- The gripping surface of a prosthetic finger's middle segment: handles, tools and bag straps lie on it.
- Datum: middle joint; x palmward, z tipward, mm.
- It is bonded for good to a nylon sleeve, 12.2 wide where covered. The sleeve's bare back stands 1.1 higher and meets the pad along a curve on each flank, from (-4.3, -15.7) through (-4.6, -10), (-3.5, -2) and (-0.9, 6) to (2.5, 14.6).
- In the palm a 6.4 wide notch, on the knuckle side of a line from (4.1, 7.6) to (14.5, 0.2), must stay open for a link that swings in. The neighbouring segments close up on both ends as the finger curls.
- Load: 950 N through a handle, once; daily gripping otherwise.
- Sweat, rain, soap and skin contact.
- 600 a year.

Grip in the wet, with skin contact, points to silicone. It is moulded cold onto the primed sleeve, so the bond forms in the mould and no loose pad has to be glued on.

The thickness, about 1.1 mm, fills the step to the bare nylon back. A 0.3 mm seam keeps the two edges apart. Being thin, the pad passes the handle's load to the nylon without rolling sideways.

Five curved grooves, 0.7 mm wide and 0.45 mm deep, sweep back along the flanks, four of them from the palm. They give water a way out and the surface some edges to hold with. About 0.6 mm of silicone remains under them.

Seen from the side, the pad is short in the palm and longer up the flanks, so the neighbouring segments can fold in. The palm notch is carried through the silicone at the sleeve's own 6.4 mm.

CAD program (build123d, mm):

```python
"""Middle pad. The origin is the finger's knuckle: the brief's datum, the middle joint, lies at B3, (-1.5, 43) in x and z."""

import functools
import math
from build123d import *

def out(point, lean, distance):
    """The point that lies so far from another at that lean."""
    return point[0] + distance * math.sin(math.radians(lean)), point[1] + distance * math.cos(math.radians(lean))


def lean_of(a, b):
    return math.degrees(math.atan2(b[0] - a[0], b[1] - a[1]))


B3 = (-1.5, 43)
MIDDLE_R = 3.9
MIDDLE_BACK = [(-4.4, 50, 20), (-8.6, 32.2, 3)]
BACK_LEAN = lean_of(MIDDLE_BACK[1], MIDDLE_BACK[0])
PAD_T, BOND, SEAM_W, GROOVE_W, GROOVE_D = 1.1, 0.03, 0.3, 0.7, 0.45
ROOM_W, ROOM_PLAY = 8.7, 0.25
MIDDLE_ROWS = [(26, -7.4, 10, 7.1, 0.2), (29, -9.4, 10.1, 7.2, 0.24), (33, -10.1, 10.2, 7.2, 0.27), (39, -9.6, 10.1, 7.2, 0.29), (45, -8.5, 9.9, 7.2, 0.33), (52, -6.9, 9.4, 7.2, 0.42), (57, -5.6, 9.1, 7, 0.48), (60, -4.2, 8.9, 6.5, 0.5)]
MIDDLE_FULL = (2.8, 3.6)
MIDDLE_SIDE = [(-2.2, 27.3, 2.5), (0.8, 33.5, 12), (5, 40.2, 12), (12, 46.4, 0), (12, 54.6, 0), (4, 57.5, 10), (-1.5, 57.7, 5), (-6, 59.4, 0), (-13, 59.4, 0), (-13, 31, 0), (-6.8, 27.3, 3)]
MIDDLE_SEAM = [(-5.2, 24), (-6.1, 33), (-5, 41), (-2.4, 49), (0.9, 57.3), (3, 62)]
MIDDLE_GROOVES = [((0.6, 51), (3.8, 52.8), (11, 53.6)), ((-1, 47.4), (3, 50), (11, 51.5)), ((-2.6, 42.9), (2.2, 46.6), (11, 49.4)), ((-3.8, 38.1), (1, 42.7), (11, 47.3)), ((-4.3, 33.2), (-1.9, 37), (1.4, 40.2))]
RELIEF_W, PALM_RELIEF = 6.4, ((2.6, 50.6), (13, 43.2))
SLIDE_LEAN, LIP_Z = 10, 31  # the lean at which the nylon sleeve slides onto the finger, and the height of a lip inside it
TIP_ROWS = [(57, -4.9, 10.3, 6.7, 0.52), (61, -5, 11.1, 7.2, 0.52), (65.5, -3.9, 12.3, 7.5, 0.48), (71.5, -1.3, 13.8, 7.1, 0.45), (76, 2, 13.1, 5.7, 0.46), (79, 4.5, 11, 3.7, 0.48), (80.3, 6, 9.2, 1.9, 0.5), (80.7, 7.1, 7.9, 0.5, 0.5)]
TIP_FULL = (2.3, 2.6)
TIP_SIDE = [(-8, 63.2, 0), (-2, 58.9, 3), (2.6, 58.4, 5), (17, 64.8, 0), (17, 84, 0), (-8, 84, 0)]
TIP_SEAM = [(2.9, 55), (2.9, 62), (2.6, 66), (2.4, 69), (3.8, 72.5), (5.6, 76.5), (6.5, 80), (6.8, 86)]
TIP_GROOVES = [((4.4, 62.1), (8, 62.3), (14, 65.4)), ((4.4, 64.1), (8.2, 64.1), (14.5, 67.5)), ((4.4, 66.1), (8.3, 66), (15, 69.7)), ((4.4, 68.1), (8.5, 67.9), (15, 71.7)), ((4.9, 70.1), (8.7, 69.9), (15, 73.7)), ((6.3, 72.1), (9.2, 71.9), (15, 75.6))]
SIDES = {"middle": (MIDDLE_SIDE, MIDDLE_SEAM), "tip": (TIP_SIDE, TIP_SEAM)}


def outline(nodes, plane=Plane.XZ):
    """A face bounded by lines and tangent arcs, counter-clockwise through corners and round eyes."""
    wrap = lambda node: node[2] if len(node) > 3 else 0
    lines, edges = [], []
    for a, b in zip(nodes, nodes[1:] + nodes[:1]):
        side = lean_of(a, b) + math.degrees(math.acos((wrap(a) - wrap(b)) / math.dist(a[:2], b[:2])))
        lines.append([Vector(out(a, side, wrap(a))), Vector(out(b, side, wrap(b)))])
    ways = [(b - a).normalized() for a, b in lines]
    for k, node in enumerate(nodes):
        setback = (node[2] - wrap(node)) * math.tan(math.radians(ways[k - 1].get_angle(ways[k])) / 2)
        lines[k - 1][1] -= ways[k - 1] * setback
        lines[k][0] += ways[k] * setback
    for k, node in enumerate(nodes):
        if node[2]:
            edges.append(Edge.make_tangent_arc(lines[k - 1][1], ways[k - 1], lines[k][0]))
        edges.append(Edge.make_line(*lines[k]))
    return plane * Face(Wire(edges))


def corners(*points):
    return [(*point, 0) for point in points]


def even(rows, count):
    """Rows at even steps, on curves that pass through the given ones and never overshoot them."""
    steps = [math.hypot(b[0] - a[0], max(abs(v - u) for u, v in zip(a[1:5], b[1:5]))) for a, b in zip(rows, rows[1:])]
    rates = [[(v - u) / h for u, v in zip(a, b)] for a, b, h in zip(rows, rows[1:], steps)]
    slopes = [rates[0], *([2 * p * q / (p + q) if p * q > 0 else 0 for p, q in zip(a, b)] for a, b in zip(rates, rates[1:])), rates[-1]]
    result = []
    for i in range(count):
        s, k = i * sum(steps) / (count - 1), 0
        while k < len(steps) - 1 and s > steps[k]:
            s, k = s - steps[k], k + 1
        t, h = s / steps[k], steps[k]
        result.append([(1 + 2 * t) * (1 - t) ** 2 * a + t * (1 - t) ** 2 * h * p + t * t * (3 - 2 * t) * b + t * t * (t - 1) * h * q
                       for a, b, p, q in zip(rows[k], rows[k + 1], slopes[k], slopes[k + 1])])
    return result


def inset(rows, wall):
    """The rows of the surface that lies a wall's thickness further in."""
    result = []
    for k, row in enumerate(rows):
        below, above = rows[max(k - 1, 0)], rows[min(k + 1, len(rows) - 1)]
        inward = [way * (above[i] - below[i]) / (above[0] - below[0]) for i, way in zip((1, 2, 3, 4), (1, -1, 1, -1))]
        sink = math.sin(math.atan(sum(inward) / 4))
        sides = [row[i] + way * wall * (math.hypot(1, s) - s * sink) for i, way, s in zip((1, 2, 3, 4), (1, -1, 1, -1), inward)]
        result.append([row[0] - wall * sink, *sides, *row[5:]])
    return result


def oval(count, fullness):
    """Points round a rounded square of half width 1, from the back; the fullness on each side is 2 for a circle."""
    for k in range(count):
        u, v = -math.cos(math.tau * k / count), -math.sin(math.tau * k / count)
        n = fullness(u, v)
        size = (abs(u) ** n + abs(v) ** n) ** (1 / n)
        yield u / size, v / size


def skin(sections):
    return Solid.make_loft([Wire([Edge.make_spline([Vector(p) for p in points], periodic=True, parameters=list(range(len(points) + 1)))]) for points in sections])


@functools.cache
def finger_skin(segment, depth=0):
    """The outer body of the middle or tip segment, or the one that lies so deep in it."""
    rows, fullness = (MIDDLE_ROWS, MIDDLE_FULL) if segment == "middle" else (TIP_ROWS, TIP_FULL)
    rows = inset(even([(z, back, palm, -half, half, share) for z, back, palm, half, share in rows], 14), depth)
    return skin([[(back + (palm - back) * (share + u * (1 - share if u > 0 else share)), v * half, z) for u, v in oval(20, lambda u, v: fullness[u > 0])]
                 for z, back, palm, _, half, share in rows])


def beside_seam(seam, side, shift=0):
    """The side view's part that lies toward the palm (1) or the back (-1) of a seam."""
    points = [Vector(x + shift, 0, z) for x, z in seam]
    far = [Vector(30 * side, 0, points[-1].Z), Vector(30 * side, 0, points[0].Z)]
    return Face(Wire([Edge.make_spline(points), *Wire.make_polygon([points[-1], *far, points[0]], close=False).edges()]))


@functools.cache
def ribbed_skin(segment):
    with BuildPart() as grooves:
        with BuildSketch(Plane.XZ):
            for points in MIDDLE_GROOVES if segment == "middle" else TIP_GROOVES:
                SlotArc(Edge.make_three_point_arc(*points), GROOVE_W)
        extrude(amount=15, both=True)
        add(finger_skin(segment, GROOVE_D), mode=Mode.SUBTRACT)
    return finger_skin(segment) - grooves.part


def on_slide(along, aside):
    """A point so far from the middle joint along the sleeve's way onto the finger, and so far toward the palm."""
    return out(out(B3, SLIDE_LEAN, along), SLIDE_LEAN + 90, aside)


def middle_room():
    """The side view of the room inside the sleeve for the link that carries it; it lies clear of the pad."""
    knee, (bulge_x, bulge_z, _) = MIDDLE_BACK
    lip = (bulge_x - ROOM_PLAY - (bulge_z - LIP_Z) * math.tan(math.radians(BACK_LEAN)), LIP_Z)
    return outline([*corners((-13, 22), on_slide(-20, MIDDLE_R), on_slide(21, MIDDLE_R), (-0.2, 63)), (knee[0] - ROOM_PLAY, *knee[1:]), *corners(lip, (-13, LIP_Z))])


def palm_relief():
    """The side view of the notch that the main link's neck enters as the finger bends."""
    inner, outer = PALM_RELIEF
    return outline(corners(inner, B3, (B3[0], 30), (outer[0], 30), outer))


def pad_side(segment):
    """The part of the side view that a pad covers."""
    side, seam = SIDES[segment]
    return (outline(side) & beside_seam(seam, 1, SEAM_W)).face()


with BuildPart() as pad:
    add(ribbed_skin("middle"))
    extrude(pad_side("middle"), 15, both=True, mode=Mode.INTERSECT)
    add(finger_skin("middle", PAD_T - BOND), mode=Mode.SUBTRACT)
    extrude(middle_room(), ROOM_W / 2, both=True, mode=Mode.SUBTRACT)
    extrude(palm_relief(), RELIEF_W / 2, both=True, mode=Mode.SUBTRACT)

result = pad.part
```
